A drone's video antenna has to stand clear above the battery and survive a tumble, and this part holds it at the tail. It mounts on two round standoffs, 5 mm across and 19.4 mm apart, that rise 25 mm from the lower deck to the underside of the roof. The antenna's stem is a 3.4 mm cable leaning back 30 degrees from a point 4 mm behind the standoffs and 1.35 mm above the deck; its 16 mm cap begins about 107 mm up the stem. The stem's thin lead arrives along the deck, between the standoffs. Antenna and cap weigh 7 g and see about 9 g of acceleration. Propeller tips pass 22.5 mm to each side of the centre line. Plan for 2,000 a year.

In a crash the antenna should bend and spring back, so the mast is moulded in TPU rather than a stiff plastic. The flight load is small: 7 g at 9 g is about 0.6 N.

Two sleeves push onto the standoffs with 4.9 mm bores, 0.1 mm tight. They run up to the roof and start 5.3 mm above the deck, which leaves a gap for the antenna's lead. A web 3 mm thick and 10 mm high joins them to the leaning tube.

The tube reaches 73 mm up the stem and tapers from 8.7 to 7.6 mm. That leaves about 34 mm of bare stem below the cap, free to flex. So that the lead need not be threaded through a tight bore, the tube has a channel along its whole length. The stem snaps in through a 2.4 mm slit and is gripped in a 3.15 mm bore. The slit faces forward, so in a nose-first tumble the cap could lever the stem out of it; a 2.5 mm cable tie, drawn round the tube 62 mm up the stem, prevents that. At under 9 mm wide, the tube stays well inside the propeller tips.

The model, in CadQuery:

```python
"""Mast, placed as in the aircraft: z = 0 is the ground, 12.65 below the deck; y = 0 is 78 ahead of the standoffs, and +y points aft."""

import math
import cadquery as cq

HEAD_H = 1.65
CLAMP_T = 3
ARM_T = 5
BOTTOM_T = 3
STANDOFF_L = 25
CLAMP_Z = HEAD_H
ARM_Z = CLAMP_Z + CLAMP_T
ARM_TOP = ARM_Z + ARM_T
DECK = ARM_TOP + BOTTOM_T
TOP_Z = DECK + STANDOFF_L
TAIL_POST = (9.7, 78)
SLEEVE_D, SLEEVE_BORE, SLEEVE_LEAD_IN = 8.4, 4.9, 0.4  # a hand pushes the soft sleeves over the standoffs
MAST_LEAN, MAST_FOOT = 30, (82, 14)  # y and z of the mast axis' origin
MAST_TO = 73
MAST_D = (8.7, 7.6)
MAST_BORE = 3.15
MAST_SLIT = 2.4
MAST_SLEEVE_Z, MAST_WEB_H, MAST_WEB_T, MAST_WEB_Y = 18, 10, 3, 87.2


def both(*points):
    """Each point and its twin across the centre line."""
    return [(side * x, y) for x, y in points for side in (-1, 1)]


def turned(profile):
    """The solid that an (r, z) profile sweeps about z."""
    return cq.Workplane("XZ").polyline(profile).close().revolve(360, (0, 0, 0), (0, 1, 0))


lean = math.radians(MAST_LEAN)
MAST_AXIS = cq.Plane(origin=(0, *MAST_FOOT), xDir=(1, 0, 0), normal=(0, math.sin(lean), math.cos(lean)))

post_x, post_y = TAIL_POST
sleeve_h = TOP_Z - MAST_SLEEVE_Z

tube = turned([(0, 0), (MAST_D[0] / 2, 0), (MAST_D[1] / 2, MAST_TO - 0.6), (MAST_D[1] / 2 - 0.6, MAST_TO), (0, MAST_TO)])
tube = cq.Workplane(obj=tube.val().moved(MAST_AXIS.location))
below = cq.Workplane("XY", origin=(0, MAST_FOOT[0], 0)).box(40, 40, MAST_SLEEVE_Z, centered=(True, True, False))

half_web = [(2.5, MAST_WEB_Y - MAST_WEB_T / 2), (post_x - 2, post_y), (post_x + 2, post_y), (3.7, MAST_WEB_Y + MAST_WEB_T / 2)]
web = (
    cq.Workplane("XY", origin=(0, 0, MAST_SLEEVE_Z))
    .polyline(half_web + [(-x, y) for x, y in reversed(half_web)])
    .close()
    .extrude(MAST_WEB_H)
)

sleeves = cq.Workplane("XY", origin=(0, 0, MAST_SLEEVE_Z)).pushPoints(both(TAIL_POST)).circle(SLEEVE_D / 2).extrude(sleeve_h)

# the sleeve's bore, with the lead-in at its foot
bore = turned([(0, 0), (SLEEVE_BORE / 2 + SLEEVE_LEAD_IN, 0), (SLEEVE_BORE / 2, 2 * SLEEVE_LEAD_IN), (SLEEVE_BORE / 2, sleeve_h), (0, sleeve_h)])

# the channel that the stem snaps into
channel = (
    cq.Workplane(MAST_AXIS)
    .circle(MAST_BORE / 2)
    .extrude(MAST_TO)
    .moveTo(0, -MAST_D[0])
    .rect(MAST_SLIT, 2 * MAST_D[0])
    .extrude(MAST_TO)
)

mast = tube.cut(below).union(web).union(sleeves)
for x, y in both(TAIL_POST):
    mast = mast.cut(bore.translate((x, y, MAST_SLEEVE_Z)))

result = mast.cut(channel)
```
